Needed: the large gear of a spur pair that drives the hollow input of a robot's waist reducer. Heights are from the sleeve flange that carries it.

- Pinion: 32 teeth, module 2, 20°, axis 156 mm away, teeth from −1 to +17 mm.
- Sleeve: Ø86 pilot, Ø116 flange, six M6 threads on Ø102. The M6 cap heads are 6 mm high.
- A turning deck passes over the gear at +19 mm. The reducer's case lies at −12 mm.
- Round chamber: Ø330.
- Peak torque on this gear: 172 N m with the reducer's losses, in both directions, at up to about 620 rpm.
- Runs in grease; must last as long as the reducer.
- Quantity: 200 a year.

A centre distance of 156 mm at module 2 means 156 teeth in the pair, so this gear has 124 and the reduction is 3.875. Its tip circle is 252 mm, well inside the chamber.

Peak tooth force is 172 N m / 0.124 m = 1.4 kN. A 16 mm face carries that easily, and lies within the pinion's 18 mm with 1 mm over at each side. The material is 42CrMo4: turned, drilled and hobbed, then hardened on the teeth for wear. The bore is ground so that the teeth run true on the pilot.

The deck leaves only 3 mm above the gear. A Ø220 recess, 7 mm deep, therefore takes the screw heads below the top face and leaves a 9 mm web for them to clamp. Each tooth is thinned by 0.12 mm for running play. A chamfer under the bore leads it on to the pilot.

The part in CadQuery (millimetres):

```python
"""Centre gear."""

from math import acos, cos, degrees, pi, radians, sin, tan
import cadquery as cq

LEAD_IN = 1
CLEAR = {3: 3.4, 4: 4.5, 5: 5.5, 6: 6.6, 8: 9, 10: 11, 12: 13.5, 16: 17.5, 20: 22}
MODULE = 2
GEAR_TEETH = 124
BACKLASH = 0.12
GEAR_W = 16
GEAR_BORE = 86
GEAR_PCD = 102
GEAR_RECESS_D = 220
GEAR_RECESS_H = 7


def polar(r, angle):
    return r * cos(radians(angle)), r * sin(radians(angle))


def arc(*points):
    return cq.Edge.makeThreePointArc(*(cq.Vector(*p) for p in points))


def gear_outline(teeth):
    """Involute teeth at 20 degrees, one of them on the X axis."""
    pitch_r = MODULE * teeth / 2
    base_r, root_r, tip_r = pitch_r * cos(radians(20)), pitch_r - 1.25 * MODULE, pitch_r + MODULE
    involute = lambda r: degrees(tan(a := acos(min(base_r / r, 1))) - a)
    half = lambda r: degrees((pi * MODULE / 2 - BACKLASH) / 2 / pitch_r) + involute(pitch_r) - involute(r)
    radii, edges = (root_r, pitch_r, tip_r), []
    for k in range(teeth):
        a, step = 360 * k / teeth, 360 / teeth
        edges += [arc(*(polar(r, a - half(r)) for r in radii)),
                  arc(*(polar(tip_r, a + s * half(tip_r)) for s in (-1, 0, 1))),
                  arc(*(polar(r, a + half(r)) for r in radii[::-1])),
                  arc(*(polar(root_r, a + b) for b in (half(root_r), step / 2, step - half(root_r))))]
    return cq.Wire.assembleEdges(edges)


# Bore with its lead-in, and the recess above it, as radius and height
GEAR_HOLLOW = [(0, 0), (GEAR_BORE / 2 + LEAD_IN, 0), (GEAR_BORE / 2, LEAD_IN),
               (GEAR_BORE / 2, GEAR_W - GEAR_RECESS_H), (GEAR_RECESS_D / 2 - 2, GEAR_W - GEAR_RECESS_H),
               (GEAR_RECESS_D / 2, GEAR_W - GEAR_RECESS_H + 2), (GEAR_RECESS_D / 2, GEAR_W), (0, GEAR_W)]

hollow = cq.Workplane("XZ").polyline(GEAR_HOLLOW).close().revolve(360, (0, 0, 0), (0, 1, 0))

result = (
    cq.Workplane("XY")
    .add(gear_outline(GEAR_TEETH))
    .toPending()
    .extrude(GEAR_W)
    .cut(hollow)
    .faces("<Z")
    .workplane(origin=(0, 0, 0))
    .polarArray(GEAR_PCD / 2, 30, 360, 6)
    .hole(CLEAR[6])
)
```
